- Needed: 20,000 guide rings a year, one for each mini pneumatic cylinder. The ring keeps the aluminium piston from rubbing on its stainless barrel.
- Barrel bore: 16 mm, honed.
- Piston groove: root 13.9 mm in diameter, with square walls at 0 and 3.15 mm along the axis. The piston is 15.5 mm in diameter on both sides.
- Fitting: the groove is cut in one solid piece, so the ring must pass over the 15.5 mm land between 3.15 and 4.1 mm.
- A magnet ends at -0.9 mm. Switches outside the barrel must sense it.
- Side load: the machine guides the load and two bushes carry the rod. With the cylinder itself at rest, take the ring's load as the whole 0.8 N weight of the moving pieces.
- Motion: 40 mm stroke at up to 500 mm/s, five million cycles out and back, greased once.
- Air must pass the ring freely; a separate seal parts the chambers.
- Temperature: 5 to 50 °C.

The ring has to slide for 5 million x 80 mm, or 400 km, on one greasing, but under very little load: 0.8 N on 15.9 x 2.9 mm is about 0.02 MPa. Acetal slides well on steel at that pressure, and it does not disturb the magnet's field.

- **Thickness 1 mm.** Seated on the 13.9 mm root, the ring measures 15.9 mm outside. That leaves 0.05 mm to the bore all round, while the piston has 0.25 mm, so the plastic touches first.
- **Split 1.2 mm wide.** A closed ring would have to stretch from 13.9 to 15.5 mm, or 12%, to pass the land. Split, it bends open at roughly 1% strain and springs back. The split also lets air through.
- **Length 2.9 mm.** This leaves 0.25 mm of end play, so the ring springs into the groove without catching on its walls.

Injection moulding suits 20,000 small rings of even wall. The gate sits opposite the split, so the two flows end at its faces and form no weld line.

CAD program (CadQuery, mm):

```python
"""Wear ring."""

import cadquery as cq

WEAR_OD = 15.9
WEAR_ID = 13.9
WEAR_L = 2.9
WEAR_GAP = 1.2

ring = (
    cq.Workplane("XY")
    .circle(WEAR_OD / 2)
    .circle(WEAR_ID / 2)
    .extrude(WEAR_L)
)
gap = (
    cq.Workplane("XY")
    .center(WEAR_OD / 2, 0)
    .rect(WEAR_OD, WEAR_GAP)
    .extrude(WEAR_L)
)

result = ring.cut(gap)
```
